Down each side of a greeter robot's torso, two thin ABS shells, 3.1 mm thick, meet edge to edge. Something must keep those edges level with each other when a guest leans on the joint with 40 N, yet let the back shell come off for service. At the joint the outside lies 114, 135 and 155 mm from the middle at heights of 960, 1020 and 1080 mm, and both shells lean in by 3.5 degrees away from it. A waist band hides everything below 918 mm, and a shoulder cap begins at 1095 mm. Each robot has two such joints, which makes 300 pieces a year.

The edges need a backing that belongs to one shell and only supports the other. A flat strip of 10 mm ABS plate does this: half its thickness is bonded inside the back shell, and the front shell laps over the other 5 mm.

A router cuts the curved outline straight from the plate, with no mould. A laser won't do: it melts and chars ABS this thick, can set it alight, and the fumes hold hydrogen cyanide. ABS bonds well to the ABS shell.

The outer edge follows the shells' inside. It is set 0.3 mm deeper than the wall and glue line alone would ask, because the shells lean in over those 5 mm and would otherwise bind on a square edge.

The strip runs from 928 to 1080 mm, clear of the band and the cap. It is 16 mm wide: 40 N at the middle of 152 mm gives 1,520/427 = 3.6 MPa.

The part in FreeCAD (millimetres):

```python
"""Torso rib. Bonded into the torso's back along its edge; the front laps over it.
Drawn lying flat: x is the distance from the torso's middle, y the height above the floor, z the thickness."""

import math
import FreeCAD as App
import Part
from FreeCAD import Vector

TORSO = [(892, 103, 99, 85, 2.5), (918, 105, 101, 87, 2.5), (960, 114, 107, 91, 2.5), (1020, 135, 120, 96, 2.6), (1080, 155, 134, 100, 2.6),
         (1145, 165, 137, 104, 2.6), (1190, 157, 124, 100, 2.6), (1220, 133, 102, 89, 2.4), (1241, 94, 76, 71, 2.2), (1256, 62, 58, 57, 2),
         (1282, 46, 46, 46, 2)]
BACK = 1
TORSO_WALL = 3.1
DRAFT, DRAFT_FADE = 3.5, 35  # the halves lean in from a seam down each side
BOND = 0.15
FORMER_T = 10
RIB_W = 16
TORSO_RIB_Z = (928, 1080)


def sizes_at(rows, z):
    """The sizes of a row at any height, on curves that pass through the rows and never overshoot them."""
    k = min(max(sum(row[0] <= z for row in rows) - 1, 0), len(rows) - 2)

    def rate(i, c):
        return (rows[i + 1][c] - rows[i][c]) / (rows[i + 1][0] - rows[i][0])

    def slope(i, c):
        p, q = rate(max(i - 1, 0), c), rate(min(i, len(rows) - 2), c)
        return 2 * p * q / (p + q) if p * q > 0 else 0

    a, b = rows[k], rows[k + 1]
    h = b[0] - a[0]
    t = (z - a[0]) / h
    return [(1 + 2 * t) * (1 - t) ** 2 * a[c] + t * (1 - t) ** 2 * h * slope(k, c) + t * t * (3 - 2 * t) * b[c] + t * t * (t - 1) * h * slope(k + 1, c)
            for c in range(1, len(a))]


def on_section(half, deep, n, turn):
    """x and depth on half a section, from turn 0 at +x to pi at -x; beyond these it runs on straight."""
    c, s = math.cos(turn), math.sin(turn)
    if s < 0:
        return math.copysign(half, c), deep * s
    r = (abs(c) ** n + s ** n) ** (-1 / n)
    return half * r * c, deep * r * s


def on_skin(rows, side, z, turn, depth=0.0):
    """The point that lies depth under the outside of a shell's half."""
    def plain(z, turn):
        half, front, back, n = sizes_at(rows, z)
        x, y = on_section(half, back if side == BACK else front, n, turn)
        return Vector(x, side * y, z)

    point = plain(z, turn)
    out = (plain(z, turn + 0.001) - plain(z, turn - 0.001)).cross(plain(z + 0.1, turn) - plain(z - 0.1, turn))
    out.normalize()
    out = out * side
    lean = math.tan(math.radians(DRAFT)) * DRAFT_FADE * (1 - math.exp(-side * point.y / DRAFT_FADE))
    return point - out * (depth + lean)


def seam_rib(rows, wall, low, high):
    heights = [low + (high - low) * k / 20 for k in range(21)]
    deep = wall + BOND + FORMER_T / 2 * math.tan(math.radians(DRAFT))

    def edge_points(depth):
        points = [on_skin(rows, BACK, z, 0, depth) for z in heights]
        return [Vector(p.x, p.z, 0) for p in points]

    outer, inner = edge_points(deep), edge_points(deep + RIB_W)
    outer_curve, inner_curve = Part.BSplineCurve(), Part.BSplineCurve()
    outer_curve.interpolate(outer)
    inner_curve.interpolate(inner)
    profile = Part.Wire([
        outer_curve.toShape(),
        Part.LineSegment(outer[-1], inner[-1]).toShape(),
        inner_curve.toShape(),
        Part.LineSegment(inner[0], outer[0]).toShape(),
    ])
    return Part.Face(profile).extrude(Vector(0, 0, FORMER_T))


result = seam_rib(TORSO, TORSO_WALL, *TORSO_RIB_Z)
Part.show(result)
```
